Beside the motors of a tendon-driven orthosis, 0.5 mm braided polyethylene lines pass through eyes in printed posts, which lead them clear of neighbouring spools. The liner keeps the line from sawing into the post and from fraying. Each eye is a 1.7 mm hole through a post 5 mm thick, and widens to 2.5 mm over the last 1.6 mm at both ends. The line runs to and fro under up to 72 N, at a slight angle, dry and without grease. The liner must not creep out of the eye in either direction. We use 120 a year.

A dry line that runs both ways needs low friction and no edge, so the liner is PTFE. It starts as plain tube, 1.6 mm outside and 0.8 mm inside: an easy push into the 1.7 mm hole, with 0.3 mm of room for the line.

Cut pieces are pushed in and both ends are flared with a hot cone until they fill the eye's bells. The flares, 2.5 mm across, are wider than the hole, so the liner is locked both ways without glue.

Inside, each mouth opens from 0.8 to 2 mm over 1.6 mm of length. That is an arc of about 2.4 mm radius, nearly five times the line's thickness, so a line that enters at an angle bends over a curve. The finished liner is 5 mm long, flush with the post.

The model, in CadQuery:

```python
"""Post liner."""

import math
import cadquery as cq

POST_L = 5
PTFE_D = 1.6
PTFE_BORE = 0.8
BELL_D = 2.5
BELL_BORE = 2
BELL_L = 1.6


def trumpet(d, mouth, length):
    """A round way down from z = 0 with a bell at each end."""
    angle = math.atan2((mouth - d) / 2, BELL_L)
    radius = BELL_L / math.sin(2 * angle)
    mid_r = d / 2 + radius * (1 - math.cos(angle))
    mid_z = radius * math.sin(angle) - BELL_L
    return (
        cq.Workplane("XZ")
        .moveTo(0, -length)
        .lineTo(mouth / 2, -length)
        .threePointArc((mid_r, -length - mid_z), (d / 2, BELL_L - length))
        .lineTo(d / 2, -BELL_L)
        .threePointArc((mid_r, mid_z), (mouth / 2, 0))
        .lineTo(0, 0)
        .close()
        .revolve(360, (0, 0), (0, 1))
    )


length = POST_L

result = trumpet(PTFE_D, BELL_D, length).cut(trumpet(PTFE_BORE, BELL_BORE, length))
```
